- A screw that a fitter sets by hex key: open, it lets a valve terminal's main air feed the pilot valves; shut, it parts them so that separate control air can be used.
- It sits in a stepped bore in an aluminium rail. Depths from the rail's face: 8.1 mm diameter to 3.4; M5 x 0.8 thread to 9; 3.8 mm diameter to 33; then a 2.5 mm passage to the pilots.
- Main air enters the 3.8 mm bore from a gallery about 21 to 30 mm deep.
- Up to 8 bar, which must not leak out at the face.
- It must stay where it is set on a moving machine.
- 20,000 a year.

The valve seat is the sharp edge where the 3.8 mm bore steps down to 2.5 mm. A 60° cone on the tip shuts it, and one turn back opens it by 0.8 mm. The 3 mm stem leaves a ring of 4.3 mm² in the bore for the air.

Outside the thread, an 8 mm head carries a 1 mm O-ring on a 6.5 mm root. The bore squeezes the ring by 20%, which seals the face and gives the drag that holds the setting. The free ring is 8.5 mm across, and a sharp mouth to the bore could cut it as it goes in: the rail's designer is asked for a 20° lead-in there, 8.6 mm wide at the face and 0.7 mm deep. With the screw open, the ring's middle lies about 1 mm down, so it seals below the lead-in.

The neck under the head is 4.5 mm thick, and the rail's thread only about 4.2 mm inside. In a bore 3.4 mm deep, neck and thread run-out would have to enter that thread by 0.6 mm, and the screw would bind before the cone shuts. So the rail's designer is also asked to take the 8.1 mm bore 4.2 mm deep. With the cone seated, the run-out then ends 0.2 mm short of the rail's thread and the head's underside is 1 mm above the bore's step, so the cone closes first. Open, four turns of thread still hold the screw.

At this volume the screw is cold headed from C10C: stem extruded, head upset with a 2.5 mm hex socket, thread and ring groove rolled, then zinc plated. The head stands 2.3 mm proud when open.

The model, in OpenSCAD:

```openscad
// Selector, drawn open: main air feeds the pilots; screwed home, it parts them from it for separate control air.

$fn = 96;
eps = 0.01;

GROOVE_W = 1.3;
GLAND = 0.8;
M5 = [5, 0.8, 4.2];
SELECTOR_D = 8;
SELECTOR_PROUD = 2.3;
SELECTOR_KEY = 2.5;
SELECTOR_ROOT = 6.5;
SELECTOR_RING_AT = 1.05;
SELECTOR_THREAD = [3.2, 7.6];
SELECTOR_STEM = 3;
// Diameter and depth of the rail's bores; the first is asked for 4.2 deep, to clear the neck and thread run-out.
SELECTOR_BORES = [[SELECTOR_ROOT + 2 * GLAND, 4.2], [M5[0], 9], [M5[2], 10.5], [3.8, 33], [2.5, 56.5]];
SELECTOR_CHAMFER = 0.4;

// An outline of [diameter, z] revolved about z.
module turned(outline) {
    rotate_extrude()
        polygon([for (p = outline) [p[0] / 2, p[1]]]);
}

function groove(outside, root, z, width = GROOVE_W) = [
    [outside, z - width / 2], [root, z - width / 2],
    [root, z + width / 2], [outside, z + width / 2]
];

// From the tip to the head's underside, with the rail's face at z = 0; the cone stands one turn off its seat.
function selector_outline(thread = M5[0]) =
    let (
        seat = SELECTOR_BORES[3][1],
        passage = SELECTOR_BORES[4][0],
        start = SELECTOR_THREAD[0],
        end = SELECTOR_THREAD[1],
        cone = [for (d = [1.8, SELECTOR_STEM]) [d, M5[1] - seat + (d - passage) / 2 / tan(30)]],
        blank = M5[0] - 0.65 * M5[1]
    )
    concat(
        [[0, cone[0][1]]],
        cone,
        [
            [SELECTOR_STEM, -end - 0.8], [blank, -end], [thread, 0.2 - end], [thread, -start],
            [blank, 0.2 - start], [blank, M5[1] - start], [SELECTOR_D, M5[1] - start]
        ]
    );

module selector() {
    difference() {
        turned(concat(
            selector_outline(),
            groove(SELECTOR_D, SELECTOR_ROOT, -SELECTOR_RING_AT),
            [
                [SELECTOR_D, SELECTOR_PROUD - SELECTOR_CHAMFER],
                [SELECTOR_D - 2 * SELECTOR_CHAMFER, SELECTOR_PROUD],
                [0, SELECTOR_PROUD]
            ]
        ));
        // hex socket, SELECTOR_KEY across the flats
        translate([0, 0, SELECTOR_PROUD - SELECTOR_KEY])
            cylinder(r = SELECTOR_KEY / 2 / cos(30), h = SELECTOR_KEY + eps, $fn = 6);
    }
}

selector();
```
